We need a cover that closes the gear side of a steering servo, mounts it in the car and guides its output shaft. z is from the base, x from the middle; axes at y = 0.

- Case below: 40 × 20, seam at z 24.5 with an O-ring round a tongue, 37.5 × 17.5 with cut corners, that rises 0.9 into the cover; four 2 mm thread-forming screws on 35.2 × 15.2, tips at z 30.8.
- Chassis: open 4.5 holes on 49 × 10, face at z 26.5, 54 overall.
- Output, x 9.5: wheel 17.04 across, top z 30.3; bearing 10 × 2.5 from z 33.8, 80 N; above it a PTFE back-up ring, 7.7 across and 0.2 thick, and an O-ring of 1.2 cord on a 5.9 shaft; spline from z 38.8.
- The output's lug, 3 wide, radius 7.2, top z 33.3, toward +x when centred, must stop at 90° each way with 94 N.
- Pins to z 35.6: 1.5 at x -1.3, 1.2 at x -10.3. The gear on the first is 14.6 across and reaches z 33.45; the one on the second is 10.2 across up to z 30.3, and 5.3 from there to z 33.8.
- Label 9.8 × 14.8 on top.

IP67; 200,000 a year.

Bearing and chassis holes belong in one piece, so that the steering load doesn't cross a seam on its way from the bearing to the car. Glass-filled nylon, moulded in a plain two-plate tool parted at the flanges' underside, suits that.

The flanges are 2.5 thick and 54 long. Inside, a boss 12.2 across holds the bearing in a 10.0 seat. Above it the gland is 7.8 wide, which leaves 0.95 for the 1.2 cord, a squeeze of 0.25. The cone outside gives the gland its height.

Two ribs 1.8 thick, each with a brace behind it, hang from the ceiling down to z 30.8 and meet the lug at 90°. Bosses with 1.51 and 1.21 sockets hold the pins, and a rib ties them to the bearing's boss. The screws cut into 1.6 pilot holes that run 0.8 past their tips. The label lies in a recess 0.2 deep.

The model, in CadQuery:

```python
"""Top cover."""

import math
import cadquery as cq

CASE_L, CASE_W, CORNER_R = 40, 20, 1.5
SEAM_Z = 24.5
DRAFT, RIB_DRAFT, COVER_DRAFT, PAD_DRAFT = 0.5, 1, 2, 5
LEAD_IN = 0.3
ROOT_R = 0.4
FLANGE_L, FLANGE_W, FLANGE_T, FLANGE_Z, FLANGE_R = 54, 18.8, 2.5, 26.5, 1.2
MOUNT_X, MOUNT_Y, MOUNT_D, SLOT_W, PRONG_R = 49, 10, 4.5, 2.7, 0.3
SKIRT_R, FLANGE_EDGE_R, FLANGE_ROOT_R = 1.0, 0.2, 0.4
LEDGE_Z, SHOULDER_CHAMFER = 36.3, 0.8
REAR_CREASE_X, REAR_SHOULDER_Z = -2, 32.5
FRONT_CREASE_X, FRONT_SHOULDER_Z = 16.6, 33.5
PAD_Z, PAD_W, PAD_R = 36.8, 16.7, 0.5
PAD_REAR_X, PAD_SLOPE, PAD_FRONT_X, PAD_BOW = -13.5, 49, 18.0, 0.5
GROOVE_X, GROOVE_W, BULGE_X, BULGE_R = -1.2, 1.1, -1.5, 2.0
CONE_FOOT_D, CONE_TOP_D, CONE_Z, CONE_EDGE_R, SHAFT_HOLE_D = 13.5, 9.4, 38.6, 0.4, 6.1
LABEL_X = -7.5
LABEL_L = 9.8
LABEL_W = 14.8
LABEL_R = 0.5
LABEL_MARGIN, LABEL_RECESS = 0.4, 0.2
WALL, SHOULDER_WALL, CEILING_Z = 1.2, 1.3, 35.3
DECK_Z = 21.2
CORNER_CUT = 4.45  # the rooms are octagons that pass inside the screws
OCTAGON_R = 3
ATTIC_L, ATTIC_W = 32.6, 14.9  # the room under the pads
SCREW_X, SCREW_Y = 35.2, 15.2
SCREW_L = 30
SCREW_SEAT_Z = 0.8
SCREW_PILOT_D, SCREW_PILOT_LEAD, SCREW_TIP_ROOM = 1.6, 0.4, 0.8
STAGE_2 = (0.4, 8, 37)  # between the gears on the two pins; sets the pins' distance
STAGE_4 = (0.6, 9, 27)  # between the 1.5 pin's gear and the output wheel; sets their distance
centres = lambda module, pinion, wheel: module * (pinion + wheel) / 2
OUTPUT_X = 9.5
CENTRE_X = OUTPUT_X - centres(*STAGE_4)
OUTER_X = CENTRE_X - centres(*STAGE_2)
CENTRE_PIN_D = 1.5
OUTER_PIN_D = 1.2
PIN_TOP_Z = 35.6
PIN_BOSS_D = 3.6
SOCKET_PLAY = 0.01
END_PLAY = 0.1
DECK_GAP, WHEEL_GAP, FACE_GAP = 0.3, 0.45, 0.35  # under gear 1, above it, and between the other faces
GEAR_1_FACE, GEAR_2_FACE, GEAR_3_FACE, OUTPUT_FACE = 1.0, 1.5, 2.8, 5.5
GEAR_1_Z = DECK_Z + DECK_GAP
GEAR_2_Z = GEAR_1_Z + GEAR_1_FACE + WHEEL_GAP
GEAR_3_Z = OUTPUT_Z = GEAR_2_Z + GEAR_2_FACE + FACE_GAP
GEAR_3_H = OUTPUT_FACE + FACE_GAP + GEAR_3_FACE
DRUM_H = OUTPUT_Z + OUTPUT_FACE - GEAR_2_Z
GEAR_2_H = DRUM_H + GEAR_3_FACE + 2 * FACE_GAP
LUG_T = 3.0
STOP_T, STOP_R, STOP_Z, STOP_BRACE_L = 1.8, 5.3, 30.8, 3.7  # each stop takes 94 N at stall
BEARING_D = 10
BEARING_W = 2.5
BEARING_BOSS_D = 12.2
BEARING_CHAMFER = 0.1
BEARING_Z = GEAR_3_Z + GEAR_3_H + FACE_GAP
BEARING_BOSS_Z = BEARING_Z + BEARING_CHAMFER
GLAND_Z = BEARING_Z + BEARING_W
GLAND_D = 7.8
GLAND_H = 1.6
GLAND_LEAD = 0.55
RIB_T = 1.0


def up(z, x=0):
    """A workplane at height z that faces up."""
    return cq.Workplane("XY", origin=(x, 0, z))


def down(z, x=0):
    """A workplane at height z that faces down."""
    return cq.Workplane(cq.Plane((x, 0, z), (1, 0, 0), (0, 0, -1)))


def slope(degrees):
    return math.tan(math.radians(degrees))


def rounded(length, width, r):
    """A rectangle with round corners."""
    return cq.Sketch().rect(length, width).vertices().fillet(r).reset()


def octagon(inset):
    """The case in plan with its corners cut off inside the screws: rooms, tongues and seals follow it."""
    return (
        cq.Sketch()
        .rect(CASE_L - 2 * inset, CASE_W - 2 * inset)
        .vertices()
        .chamfer(CORNER_CUT * math.sqrt(2) - inset * (2 - math.sqrt(2)))
        .reset()
        .vertices()
        .fillet(OCTAGON_R - inset)
        .reset()
    )


def core_pin(d, depth, lead=LEAD_IN):
    """A moulded hole with its lead-in, from z = 0 up."""
    return (
        cq.Workplane("XZ")
        .polyline([(0, 0), (0, depth), (d / 2, depth), (d / 2, lead), (d / 2 + lead * slope(30), 0)])
        .close()
        .revolve(360, (0, 0, 0), (0, 1, 0))
    )


def shoulder_profile(drop=0):
    """The top cover from the side, without its pads."""
    return (
        cq.Workplane("XZ")
        .polyline([
            (-CASE_L / 2, 0), (CASE_L / 2, 0), (CASE_L / 2, FRONT_SHOULDER_Z - drop * 1.3), (FRONT_CREASE_X - drop * 0.35, LEDGE_Z - drop),
            (REAR_CREASE_X, LEDGE_Z - drop), (-CASE_L / 2, REAR_SHOULDER_Z - drop),
        ])
        .close()
        .extrude(CASE_W, both=True)
    )


def pad_profile(top, rear_x, front_x):
    """The pads from the side, with the slope behind the label."""
    low = REAR_SHOULDER_Z - 2 * WALL
    return (
        cq.Workplane("XZ")
        .polyline([(rear_x - (top - low) / slope(PAD_SLOPE), low), (front_x, low), (front_x, top), (rear_x, top)])
        .close()
        .extrude(CASE_W, both=True)
    )


def flange_plan(inset=0):
    """The flanges in plan, with their open screw slots."""
    return (
        rounded(FLANGE_L - 2 * inset, FLANGE_W - 2 * inset, FLANGE_R - inset)
        .rarray(MOUNT_X, MOUNT_Y, 2, 2)
        .circle(MOUNT_D / 2 + inset, mode="s")
        .reset()
        .rarray(FLANGE_L, MOUNT_Y, 2, 2)
        .rect(FLANGE_L - MOUNT_X, SLOT_W + 2 * inset, mode="s")
        .reset()
        .vertices()
        .filter(lambda v: abs(abs(abs(v.Center().y) - MOUNT_Y / 2) - SLOT_W / 2 - inset) < 0.01)
        .fillet(PRONG_R - inset)
        .reset()
    )


rise = PAD_Z - (REAR_SHOULDER_Z - WALL)
spread = rise * slope(PAD_DRAFT)
half, front, rear = PAD_W / 2 + spread, PAD_FRONT_X + spread, -CASE_L / 2 + WALL
pad_plan = (
    cq.Sketch()
    .segment((front, half), (rear, half))
    .segment((rear, half), (rear, -half))
    .segment((rear, -half), (front, -half))
    .arc((front, -half), (front + PAD_BOW, 0), (front, half))
    .assemble()
    .reset()
    .vertices()
    .fillet(PAD_R + spread)
    .reset()
)
# the groove between the pads swings round the bulge over the centre pin
groove = (
    cq.Sketch()
    .push([(GROOVE_X + GROOVE_W / 2, 0)])
    .rect(GROOVE_W, CASE_W)
    .reset()
    .push([(BULGE_X, 0)])
    .circle(BULGE_R + GROOVE_W)
    .circle(BULGE_R, mode="s")
    .reset()
    .push([(GROOVE_X - CASE_L / 2, 0)])
    .rect(CASE_L, CASE_W, mode="s")
    .reset()
    .clean()
)
label = rounded(LABEL_L + 2 * LABEL_MARGIN, LABEL_W + 2 * LABEL_MARGIN, LABEL_R)
pads = (
    up(PAD_Z - rise)
    .placeSketch(pad_plan)
    .extrude(rise, taper=PAD_DRAFT)
    .intersect(pad_profile(PAD_Z, PAD_REAR_X, CASE_L / 2))
    .cut(up(LEDGE_Z).placeSketch(groove).extrude(PAD_Z - LEDGE_Z))
    .cut(down(PAD_Z, LABEL_X).placeSketch(label).extrude(LABEL_RECESS))
)

flanges = (
    up(FLANGE_Z)
    .placeSketch(flange_plan(), flange_plan(FLANGE_T * slope(RIB_DRAFT)).moved(cq.Location((0, 0, FLANGE_T))))
    .loft(ruled=True)
    .faces(">Z")
    .edges()
    .fillet(FLANGE_EDGE_R)
)

# for the gears
attic = (
    up(REAR_SHOULDER_Z - 2 * WALL)
    .placeSketch(cq.Sketch().rect(ATTIC_L, ATTIC_W).vertices().chamfer(2 * WALL).reset())
    .extrude(CEILING_Z - REAR_SHOULDER_Z + 2 * WALL, taper=COVER_DRAFT)
    .intersect(pad_profile(CEILING_Z, PAD_REAR_X, CASE_L / 2))
)
room = (
    up(SEAM_Z)
    .placeSketch(octagon(WALL))
    .extrude(CEILING_Z - SEAM_Z, taper=DRAFT)
    .intersect(shoulder_profile(SHOULDER_WALL))
    .union(attic)
)

# body with chamfered shoulders
cover = (
    up(FLANGE_Z)
    .placeSketch(rounded(CASE_L, CASE_W, CORNER_R))
    .extrude(PAD_Z - FLANGE_Z, taper=COVER_DRAFT)
    .intersect(shoulder_profile())
)
cover = (
    cover.faces()
    .filter(lambda f: f.normalAt().z > 0.5)
    .edges()
    .filter(lambda e: abs(e.Center().y) > 1 or abs(e.Center().x) > FRONT_CREASE_X + 1)
    .chamfer(SHOULDER_CHAMFER)
)
cone = (
    cq.Workplane(obj=cq.Solid.makeCone(CONE_FOOT_D / 2, CONE_TOP_D / 2, CONE_Z - PAD_Z, cq.Vector(OUTPUT_X, 0, PAD_Z)))
    .edges(">Z")
    .fillet(CONE_EDGE_R)
)
cover = cover.union(pads).union(cone)

# skirt down to the seam
skirt = down(FLANGE_Z).placeSketch(rounded(CASE_L, CASE_W, SKIRT_R)).extrude(FLANGE_Z - SEAM_Z, taper=DRAFT)
cover = cover.union(skirt).union(flanges)

# blends at the roots of the flanges
root_x, root_z = CASE_L / 2 - FLANGE_T * slope(COVER_DRAFT), FLANGE_Z + FLANGE_T
blends = (
    cq.Workplane("XZ")
    .center(0, root_z + FLANGE_ROOT_R / 2)
    .rect(2 * (root_x + FLANGE_ROOT_R), FLANGE_ROOT_R)
    .extrude(CASE_W / 2 - CORNER_R, both=True)
    .cut(
        cq.Workplane("XZ")
        .center(0, root_z + FLANGE_ROOT_R)
        .rarray(2 * (root_x + FLANGE_ROOT_R) - FLANGE_ROOT_R * slope(COVER_DRAFT), 1, 2, 1)
        .circle(FLANGE_ROOT_R)
        .extrude(CASE_W / 2, both=True)
    )
)
cover = cover.union(blends).cut(room)

# bosses for the pins and the bearing, tied by a rib
for x, d, z in (
    (OUTER_X, PIN_BOSS_D, GEAR_2_Z + GEAR_2_H + END_PLAY),
    (CENTRE_X, PIN_BOSS_D, GEAR_3_Z + GEAR_3_H + END_PLAY),
    (OUTPUT_X, BEARING_BOSS_D, BEARING_BOSS_Z),
):
    cover = cover.union(down(CEILING_Z, x).circle(d / 2).extrude(CEILING_Z - z, taper=RIB_DRAFT))
rib = down(CEILING_Z, (OUTER_X + OUTPUT_X) / 2).rect(OUTPUT_X - OUTER_X, RIB_T).extrude(RIB_T, taper=RIB_DRAFT)
cover = cover.union(rib)

# the two stops that the output gear's lug meets, each with a brace behind it
lean = (CEILING_Z - STOP_Z) * slope(RIB_DRAFT)
stop_x = OUTPUT_X - LUG_T / 2 + lean
stop_in, stop_out = STOP_R - lean, (CASE_W - 2 * WALL + ROOT_R) / 2
brace_out = STOP_R + STOP_T + lean
for length, y_out in ((STOP_T + 2 * lean, stop_out), (STOP_BRACE_L + 2 * lean, brace_out)):
    y = (stop_in + y_out) / 2
    cover = cover.union(
        down(CEILING_Z, stop_x - length / 2)
        .pushPoints([(0, y), (0, -y)])
        .rect(length, y_out - stop_in)
        .extrude(CEILING_Z - STOP_Z, taper=RIB_DRAFT)
    )

# bearing seat, O-ring gland, pin sockets and pilot holes
cover = (
    cover.cut(core_pin(BEARING_D, GLAND_Z - BEARING_BOSS_Z).translate((OUTPUT_X, 0, BEARING_BOSS_Z)))
    .cut(core_pin(GLAND_D, GLAND_H, lead=GLAND_LEAD).translate((OUTPUT_X, 0, GLAND_Z)))
    .cut(up(PAD_Z, OUTPUT_X).circle(SHAFT_HOLE_D / 2).extrude(CONE_Z - PAD_Z))
)
for x, z, d in (
    (OUTER_X, GEAR_2_Z + GEAR_2_H + END_PLAY, OUTER_PIN_D),
    (CENTRE_X, GEAR_3_Z + GEAR_3_H + END_PLAY, CENTRE_PIN_D),
):
    cover = cover.cut(core_pin(d + SOCKET_PLAY, PIN_TOP_Z + 2 * END_PLAY - z).translate((x, 0, z)))
pilot = core_pin(SCREW_PILOT_D, SCREW_SEAT_Z + SCREW_L + SCREW_TIP_ROOM - SEAM_Z, lead=SCREW_PILOT_LEAD)
for x in (-SCREW_X / 2, SCREW_X / 2):
    for y in (-SCREW_Y / 2, SCREW_Y / 2):
        cover = cover.cut(pilot.translate((x, y, SEAM_Z)))

result = cover
```
